- Hand lever that locks a grooved adapter into a hose coupling and must stay shut by itself under thrust. Outdoor use, wet or oily.
- Datum: the pivot, a 4.01 mm pin. The adapter's axis runs 21 mm inward of it.
- It turns in a slot 7.7 mm wide at the pin and 7.4 mm at the bore, 4.8 mm further in. The fork beside it ends 11 mm hoseward of the pivot. Through the socket wall the slot is open from 6.3 mm mouthward to 8.7 mm hoseward of the pivot on the outside, and from 5.5 mm to 6.1 mm at the bore.
- Adapter: 32.1 mm across, and must pass freely when the lever is open. Its groove is 26.3 mm across at the bottom with a 9.5 mm profile radius. Locked, the groove's centre lies 1.9 mm mouthward of the pivot.
- Closed stop: a rounded edge 17.7 mm hoseward and 0.4 mm inward. Open stop: a land 5 mm from the pivot, at 128° to the axis.
- Loads: 1,600 N on the cam; 100 N by hand, through a ring of 2.4 mm wire, 28 mm outside.
- Closed, it may stand 9 mm outward of the pivot.
- 40,000 a year.

The cam slides on the adapter in the wet and bears 1,600 N when locked, so the lever is stainless 304. Investment casting forms lobe, handle and eye in one piece; only the pivot is reamed, to 4.1 mm.

The lobe is 7 mm thick to run in the slot. A 4.5 mm toe clears the open path. A slow 5.8 mm arc draws the adapter in, up to a crest 7.2 mm from the pivot, and a 4.5 mm arc then lets it back slightly. Locked, the thrust passes about 0.7 mm to the closing side of the pivot, so it holds the lever on its stop.

The handle's underside is in line with the pivot and its back 5 mm above, to suit both stops. The eye is 30 mm out. A 100 N pull there gives 100 × 21 / 29 = 72 MPa at the handle's neck. Past the fork the handle widens to 9 mm for the hand. The eye is thinned to 5.5 mm, with a countersunk 3.6 mm hole in which the curved wire hangs loose.

The model, in CadQuery:

```python
"""Cam lever."""

from math import asin, cos, degrees, radians, sin, tan
import cadquery as cq


def polar(radius, angle):
    return cq.Vector(radius * cos(radians(angle)), radius * sin(radians(angle)))


CREST_R, CREST_ANGLE = 7.2, 290  # the lobe's highest point: on dead centre 26 degrees before the stop
RISE_R, FALL_R = 5.8, 4.5  # a slow arc draws the adapter in; past the crest a quick one lets it back by 0.25
TOE_R, RISE_FROM = 4.5, 220  # ahead of the rise the lobe drops away, to clear the bore
RISE_CENTRE, FALL_CENTRE = (polar(CREST_R - r, CREST_ANGLE) for r in (RISE_R, FALL_R))
TOE_CENTRE = RISE_CENTRE + polar(RISE_R - TOE_R, RISE_FROM)
LOBE_T, HEEL_ANGLE, HEEL_R, BACK_R = 7, 57, 2, 10
HANDLE_H, HANDLE_W, HANDLE_FROM, RAMP_L = 5, 9, 10.5, 1.3
RIM, LAND = 1.5, 0.4  # the flats above and below the handle's bevel
HEAD_FROM, HEAD_TO, HEAD_LEAN = 26.5, 35.5, 30
TIP_R, TIP_BEVEL, CORNER_R = 3.5, 2, 0.8
EYE_X, EYE_Y, EYE_D, EYE_CSK, EYE_T = 30, 1, 3.6, 4.6, 5.5
RECESS_FROM, RECESS_TAPER = 24, 40  # round the eye
PIVOT_BORE = 4.1


def slope(angle):
    return tan(radians(angle))


foot = 2 * EYE_Y - HANDLE_H
corner = HEAD_TO - (HANDLE_H - EYE_Y) * slope(HEAD_LEAN)
toe_from = 180 - degrees(asin((TOE_CENTRE.y - HANDLE_H + BACK_R) / (BACK_R - TOE_R)))  # where the back runs into the lobe

# what is taken off each flank
top, bottom, right = HANDLE_H - RIM, 2 * foot, corner - RIM * slope(HEAD_LEAN)
recess_outline = (
    cq.Sketch()
    .polygon([(RECESS_FROM, bottom), (right + (top - bottom) * slope(HEAD_LEAN), bottom), (right, top),
              (RECESS_FROM, top), (RECESS_FROM, bottom)])
    .vertices(">Y and (not <X)")
    .fillet(TIP_R - RIM)
)
recess = (
    cq.Workplane("XY", origin=(0, 0, -HANDLE_W / 2))
    .placeSketch(recess_outline)
    .extrude((HANDLE_W - EYE_T) / 2, taper=RECESS_TAPER)
)
bevel = (  # the handle's bevel
    cq.Workplane("YZ")
    .polyline([(foot, LOBE_T / 2), (LAND, LOBE_T / 2), (top, HANDLE_W / 2), (foot, HANDLE_W / 2)])
    .close()
    .extrude(HEAD_FROM)
)
sides = (  # the lobe's flat side, and the bevel at the tip
    cq.Workplane("XZ")
    .polyline([(-CREST_R, LOBE_T / 2), (HANDLE_FROM, LOBE_T / 2), (HANDLE_FROM + RAMP_L, HANDLE_W / 2),
               (-CREST_R, HANDLE_W / 2)])
    .close()
    .polyline([(HEAD_TO, EYE_T / 2), (HEAD_TO, HANDLE_W / 2), (HEAD_TO - TIP_BEVEL, HANDLE_W / 2)])
    .close()
    .extrude(2 * CREST_R, both=True)
)

# the outline
back_centre = TOE_CENTRE - polar(BACK_R - TOE_R, toe_from)
back = back_centre + polar(BACK_R, 90)
fall_to = 270 + HEEL_ANGLE
fall = FALL_CENTRE + polar(FALL_R, fall_to)
heel = (fall.x - fall.y / slope(HEEL_ANGLE), 0)
head = [(HEAD_FROM, 0), (HEAD_FROM - foot * slope(HEAD_LEAN), foot), (corner, foot), (HEAD_TO, EYE_Y)]
tip = (corner, HANDLE_H)
lever = (
    cq.Workplane("XY", origin=(0, 0, -HANDLE_W / 2))
    .moveTo(back.x, back.y)
    .threePointArc(back_centre + polar(BACK_R, (90 + toe_from) / 2), TOE_CENTRE + polar(TOE_R, toe_from))
    .threePointArc(TOE_CENTRE + polar(TOE_R, (toe_from + RISE_FROM) / 2), TOE_CENTRE + polar(TOE_R, RISE_FROM))
    .threePointArc(RISE_CENTRE + polar(RISE_R, (RISE_FROM + CREST_ANGLE) / 2), polar(CREST_R, CREST_ANGLE))
    .threePointArc(FALL_CENTRE + polar(FALL_R, (CREST_ANGLE + fall_to) / 2), fall)
    .polyline([heel, *head, tip], includeCurrent=True)
    .close()
    .extrude(HANDLE_W)
)
for points, radius in (([heel], HEEL_R), (head, CORNER_R), ([tip], TIP_R)):
    for x, y in points:
        lever = lever.edges(cq.selectors.NearestToPointSelector((x, y, 0))).fillet(radius)

for relief in (recess, bevel, sides):
    lever = lever.cut(relief).cut(relief.mirror("XY"))

pivot = cq.Workplane("XY").circle(PIVOT_BORE / 2).extrude(HANDLE_W, both=True)
sink = (EYE_CSK - EYE_D) / 2  # depth of the 90 degree countersink
eye = (  # countersunk from both sides, and clear above the countersinks
    cq.Workplane("XZ", origin=(EYE_X, EYE_Y, 0))
    .polyline([(0, -HANDLE_W), (EYE_CSK / 2, -HANDLE_W), (EYE_CSK / 2, -EYE_T / 2), (EYE_D / 2, sink - EYE_T / 2),
               (EYE_D / 2, EYE_T / 2 - sink), (EYE_CSK / 2, EYE_T / 2), (EYE_CSK / 2, HANDLE_W), (0, HANDLE_W)])
    .close()
    .revolve(360, (0, 0, 0), (0, 1, 0))
)
lever = lever.cut(pivot).cut(eye)

result = lever
```
